A pale accent line runs along the top of a small drone's dark canopy, and this part provides it; 50,000 are needed a year. The canopy is an ABS shell 1.4 mm thick with a slot 5 mm wide on its centre line. With y aft and z up from the ground, the slot starts at z 43 on the nose and ends at y 42. The canopy's outer face there passes through (y, z) = (-58, 43.4), (-55, 47.8), (-51.7, 51.7), (-48.1, 55.2), (-44.4, 57.6), (-40.8, 59.2) and (-33.7, 60.5), then runs level. The line should look sunk, and nobody should be able to pick it out from outside. A satellite antenna looks up through it near y -38, and from y -25 aft a battery slides below z 56. It carries no load but a finger's touch, outdoors.

The antenna below rules out metal, and the shell is ABS, so I mould the strip in ABS too: it cements well and comes in its own colour, without paint.

It goes in from behind. A flange 8 mm wide and 1 mm thick laps the slot by 1.5 mm on each side, so the strip can't be pulled outward, and it gives the cement its area. It follows the shell's inner face with a gap of 0.05 mm.

On the flange stands a rib 4.7 mm wide, which leaves 0.15 mm on each side of the slot. Its face stops 0.7 mm below the canopy's skin, so the line looks sunk and small errors in height don't show. The rib ends about 1 mm short of the slot's rear end, so the strip can be lifted in slightly aft and slid forward under the nose. Over the battery its underside lies at about z 58, clear of the 56 limit.

The part in CadQuery (millimetres):

```python
"""Spine strip. Lies behind the slot in the canopy and shows through it."""

import math
import cadquery as cq

WALL = 1.4
LEDGE_Z = 36
CROWN_Z = 60.6
CANOPY_HALF, CANOPY_NOSE, CANOPY_CORNER = 32, -62.5, 14
CANOPY_SIDE, CANOPY_FRONT = (4, 23, 2.4), (31, 20, 3.5)
COLLAR_RAMP = (46, 53)
COLLAR_TOP = 62.2
STRIP_W, STRIP_FOOT, STRIP_START, STRIP_END, STRIP_SINK, STRIP_LAP, STRIP_T = 5, 43, -56.3, 42, 0.7, 1.5, 1


def slope(degrees):
    return math.tan(math.radians(degrees))


def block(x, y, z):
    """A block between two values on each axis."""
    centre = tuple(sum(span) / 2 for span in (x, y, z))
    return cq.Workplane("XY", origin=centre).box(*(abs(b - a) for a, b in (x, y, z)))


def plan(half, nose, tail, nose_r):
    return (
        cq.Sketch()
        .push([(0, (nose + tail) / 2)])
        .rect(2 * half, tail - nose)
        .reset()
        .vertices("<Y")
        .fillet(nose_r)
        .reset()
    )


def canopy(inset=0):
    """The hump: leaning walls that round off into the crown."""
    high = CROWN_Z - LEDGE_Z - inset
    plans = []
    for share in (-0.12, 0.1, 0.3, 0.48, 0.64, 0.78, 0.88, 0.945, 0.98, 0.99, 0.996):
        side, front = (share * high * slope(lean) + inset / math.cos(math.radians(lean)) + (reach - inset / 2) * (1 - (1 - max(share, 0) ** n) ** (1 / n))
                       for lean, reach, n in (CANOPY_SIDE, CANOPY_FRONT))
        half = CANOPY_HALF - side
        corner = (CANOPY_CORNER - inset) * math.sqrt(half / CANOPY_HALF)
        outline = plan(half, CANOPY_NOSE + front, COLLAR_RAMP[1] + 1, corner)
        plans.append(outline.moved(cq.Location(cq.Vector(0, 0, LEDGE_Z + share * high))))
    return cq.Workplane("XY").placeSketch(*plans).loft()


def spine(grow, start, short):
    """The slot along the canopy's spine, grown all round."""
    return block((-STRIP_W / 2 - grow, STRIP_W / 2 + grow), (start, STRIP_END + grow - short), (STRIP_FOOT - grow, COLLAR_TOP))


layers = []
for grow, start, short, outer, inner in ((STRIP_LAP, CANOPY_NOSE, 0.5, WALL + 0.05, WALL + 0.05 + STRIP_T), (-0.15, STRIP_START, 0.9, STRIP_SINK, WALL + STRIP_T / 2)):
    layers.append(spine(grow, start, short).intersect(canopy(outer)).cut(canopy(inner)))
strip = layers[0].union(layers[1])

result = strip
```
